- First pinion of a toy clockwork. The spring's main wheel drives it, and it turns a larger gear wheel beside it.
- Datum: the near face of that gear wheel, positive away from the teeth.
- Main wheel: 44 teeth, module 0.5, 20 degrees, profile shift −0.4, 0.8 mm thick, from −3.9 to −3.1; centre distance 13.5 mm; ratio 4.4.
- A disc that turns with the arbor has its face at −5.1 and overlaps the pinion's end.
- Gear wheel: from 0 to 0.8, with a square hole of 3.65 mm, its corners cut to 4.45.
- Shaft: 2.0 mm wire, knurled to 2.15 from −1.2 to 1.2, where a 3.4 mm collar starts. The pinion comes on from the plain end.
- Torque: 86 × 10/44 = 19.5 N mm, at up to 70 rpm.
- Light oil, indoors; 50,000 a year.

The ratio sets 10 teeth. So few would be undercut at standard proportions, so the teeth are shifted by +0.4, which matches the main wheel and keeps the centre distance.

Teeth, hub and wheel seat are one zinc die-casting, which needs no gear cutting. The teeth are 3 mm long and end at −4.6, 0.5 mm short of the arbor's disc. A 6.6 mm hub closes them on the other side, with 2 degrees of draft.

A 3.6 mm square spigot carries the torque into the wheel. Its end is staked to a head 0.4 mm high, which just fills the space up to the collar.

The bore is 2.05 mm, held from 2.01 to 2.08: it always passes the wire and always bites on the knurl. The knurl lies under hub and spigot, 0.4 mm clear of the teeth, so pressing does not swell them. A countersink leads it on.

The model, in FreeCAD:

```python
"""Second pinion."""

import math
import FreeCAD as App
import Part
from FreeCAD import Vector

SLIP = 0.05
LEAD_IN = 0.3
SECOND_D = 2
MODULE = 0.5
PRESSURE_ANGLE = 20
SHIFT = 0.4
PINION_ADDENDUM = 0.9
DEDENDUM = 1.3
SECOND_PINION = 10
GEAR_T = 0.8
STAGE = 3.9
PINION_L = 3
SECOND_OVERHANG = 0.7
SHROUD = 0.15
PINION_DRAFT = 2
SPIGOT_SQUARE, SPIGOT_D, SPIGOT_HEAD_D, STAKE_H = 3.6, 4.4, 4.8, 0.4  # each wheel is staked on a square spigot of its pinion


def polar(radius, angle):
    return Vector(radius * math.cos(math.radians(angle)), radius * math.sin(math.radians(angle)), 0)


def toothed(teeth, shift, addendum=1):
    """The outline of an involute gear with a tooth on +X."""
    pressure = math.radians(PRESSURE_ANGLE)
    pitch = MODULE * teeth / 2
    base, tip, bottom = pitch * math.cos(pressure), pitch + MODULE * (addendum + shift), pitch - MODULE * (DEDENDUM - shift)
    thickness = MODULE * (math.pi / 2 + 2 * shift * math.tan(pressure))

    def half_angle(radius):
        roll = math.acos(min(base / radius, 1))
        return math.degrees(thickness / (2 * pitch) + math.tan(pressure) - pressure - math.tan(roll) + roll)

    start = max(base, bottom)
    flank = [start, (start + tip) / 2, tip]
    edges = []
    for k in range(teeth):
        turn = 360 * k / teeth
        rising = [polar(r, turn - half_angle(r)) for r in flank]
        falling = [polar(r, turn + half_angle(r)) for r in reversed(flank)]
        root_in = polar(bottom, turn - half_angle(bottom))
        root_out = polar(bottom, turn + half_angle(bottom))
        root_next = polar(bottom, turn + 360 / teeth - half_angle(bottom))
        if start > bottom:
            edges.append(Part.LineSegment(root_in, rising[0]).toShape())
        edges.append(Part.Arc(*rising).toShape())
        edges.append(Part.LineSegment(rising[-1], falling[0]).toShape())
        edges.append(Part.Arc(*falling).toShape())
        if start > bottom:
            edges.append(Part.LineSegment(falling[-1], root_out).toShape())
        edges.append(Part.LineSegment(root_out, root_next).toShape())
    return Part.Face(Part.Wire(edges))


def squared(flats, diameter, length):
    """A square whose corners are cut off by a circle."""
    square = Part.makeBox(flats, flats, length, Vector(-flats / 2, -flats / 2, 0))
    return square.common(Part.makeCylinder(diameter / 2, length))


def hub_radius(teeth):
    return MODULE * (teeth / 2 + PINION_ADDENDUM + SHIFT) + SHROUD


hub_l = STAGE + SECOND_OVERHANG - PINION_L
bore = SECOND_D + SLIP
top = GEAR_T + STAKE_H

outline = toothed(SECOND_PINION, SHIFT, PINION_ADDENDUM).translated(Vector(0, 0, -hub_l))
pinion = outline.extrude(Vector(0, 0, -PINION_L))
hub_r = hub_radius(SECOND_PINION)
hub = Part.makeCone(hub_r, hub_r - hub_l * math.tan(math.radians(PINION_DRAFT)), hub_l, Vector(0, 0, -hub_l))
spigot = squared(SPIGOT_SQUARE, SPIGOT_D, GEAR_T)
head = Part.makeCylinder(SPIGOT_HEAD_D / 2, STAKE_H, Vector(0, 0, GEAR_T))
gear = pinion.fuse(hub).fuse(spigot).fuse(head).removeSplitter()

gear = gear.cut(Part.makeCylinder(bore / 2, PINION_L + hub_l + top + 2, Vector(0, 0, -hub_l - PINION_L - 1)))
gear = gear.cut(Part.makeCone(bore / 2, bore / 2 + LEAD_IN, LEAD_IN, Vector(0, 0, top - LEAD_IN)))

result = gear
Part.show(result)
```
